A vise turret has to turn true about a fixed centre on its base, and this pin gives it that centre. Heights are from the plane where turret and base meet.

The base has a 20 mm bore, open at both ends, from -0.5 down to -19, with a 0.8 mm lead-in at the top. The pin must stay in it for good. The turret has a 25 mm bore from 0 up to 16.5 and turns on the pin by hand, oiled, with as little shake as a free fit allows. Another part sweeps past at +19.

Two separate bolts clamp the turret down, so the pin sees only side load, 1 kN at worst, when those bolts are slack. Coolant gets in. Quantity: 1,500 a year.

Two bores of different size suit a stepped pin, turned from C45 bar and ground on both diameters. The step gives a shoulder that sets the depth when the pin is pressed in.

The lower end is 20.035 mm in diameter, so it grips the 20 mm bore over 14 mm of length. Between grip and shoulder is a neck 19 mm across and 3 long, where the grinding wheel runs out. The upper end is 24.95 mm, which leaves 0.05 mm in the turret. It is 17 mm tall from the shoulder at -0.5, so it ends at 16.5, level with the top of the turret's bore and 2.5 mm under the part that sweeps past.

Strength is no issue: 1 kN over the neck's 284 mm² is 3.5 MPa of shear. Bending counts for more: at worst the load acts at the pin's top, 20 mm above the grip, and 20 N·m over the neck's 673 mm³ is 30 MPa, still less than a tenth of what C45 bar bears before it yields. Both ends have a 1 mm chamfer to start them in their bores.

The model, in CadQuery:

```python
"""Pivot. Z = 0 is its shoulder, 0.5 below the plane where turret and base meet."""

import cadquery as cq

PLAY = 0.05
TIGHT = 0.035
PIVOT_D, PIVOT_OUT, PRESS_D, PIVOT_IN, RUN_OUT = 25, 17, 20, 18, 3  # the pivot is pressed in to its shoulder

run_out = cq.Workplane("XY").circle(PRESS_D / 2 - 0.5).extrude(-RUN_OUT)  # run-out for the grinding wheel
press = (
    cq.Workplane("XY", origin=(0, 0, -RUN_OUT))
    .circle((PRESS_D + TIGHT) / 2)
    .extrude(-(PIVOT_IN - RUN_OUT))
)
pivot = (
    cq.Workplane("XY")
    .circle((PIVOT_D - PLAY) / 2)
    .extrude(PIVOT_OUT)
    .union(run_out)
    .union(press)
    .faces("<Z or >Z")
    .edges()
    .chamfer(1)
)

result = pivot
```
